- Carries an autopilot on four rubber dampers, so that rotor vibration reaches its gyroscopes less.
- The autopilot weighs 38 g and sticks to a foam pad of 48 x 68 mm (x by y), centred on this part.
- From the same centre, the dampers stand at x ±31.8, y ±31.8. Each grips an edge 1.6 mm thick round a 6 mm neck.
- Four fixed hexagon posts, 5 mm across flats, pass upward at x ±31.1, y ±19.8. The part floats and must not touch them.
- A hard landing loads it with about 2 N.
- Dry conditions; 12 needed a year.

The foam pad asks for support over 48 x 68 mm, and the posts stand close beside it. The tray's waist is therefore 50 mm wide, 1 mm more than the foam on each side, which leaves 3 mm to the posts. Its middle runs to y ±35, just beyond the foam's ends.

Four ears reach out past the posts to the dampers, with 6 mm holes for their necks. The ears' edges slope so that they keep about 2 mm from the posts, which is the room that the tray has to move in.

The damper's groove fixes the thickness at 1.6 mm. That is a stock board, so the tray is routed from FR4. At 2 N its strength is no question. Two slots and four triangular windows with rounded corners open the area under the foam.

The model, in CadQuery:

```python
"""Mount tray."""

import cadquery as cq

PCB = 1.6
DAMPER_R = 45
DAMPER_NECK = 6
MOUNT_TRAY_EDGE = ((20, 35), (26, 38.5), (38.5, 38.5), (38.5, 27), (25, 23.5))  # one quarter


def both(points):
    """Points to one side of the x axis, and their mirror images, as one closed run."""
    return [*points, *((x, -y) for x, y in reversed(points))]


def all_round(quarter):
    """A quarter of an outline, mirrored about both axes."""
    half = both(quarter)
    return [*half, *((-x, -y) for x, y in half)]


# local x runs along the part's y
lengthwise = cq.Plane(origin=(0, 0, 0), xDir=(0, 1, 0), normal=(0, 0, 1))

slots = cq.Workplane(lengthwise).pushPoints([(0, -18), (0, 18)]).slot2D(22, 3).extrude(PCB)
triangles = (
    cq.Workplane(lengthwise)
    .rarray(46, 18, 2, 2)
    .polygon(3, 2 * 7)
    .extrude(PCB)
    .edges("|Z")
    .fillet(1)
)
dampers = (
    cq.Workplane("XY")
    .polarArray(DAMPER_R, 45, 360, 4)
    .circle(DAMPER_NECK / 2)
    .extrude(PCB)
)

plate = (
    cq.Workplane("XY")
    .polyline(all_round(MOUNT_TRAY_EDGE))
    .close()
    .extrude(PCB)
    .edges("|Z")
    .fillet(4)
    .cut(slots)
    .cut(triangles)
    .cut(dampers)
)

result = plate
```
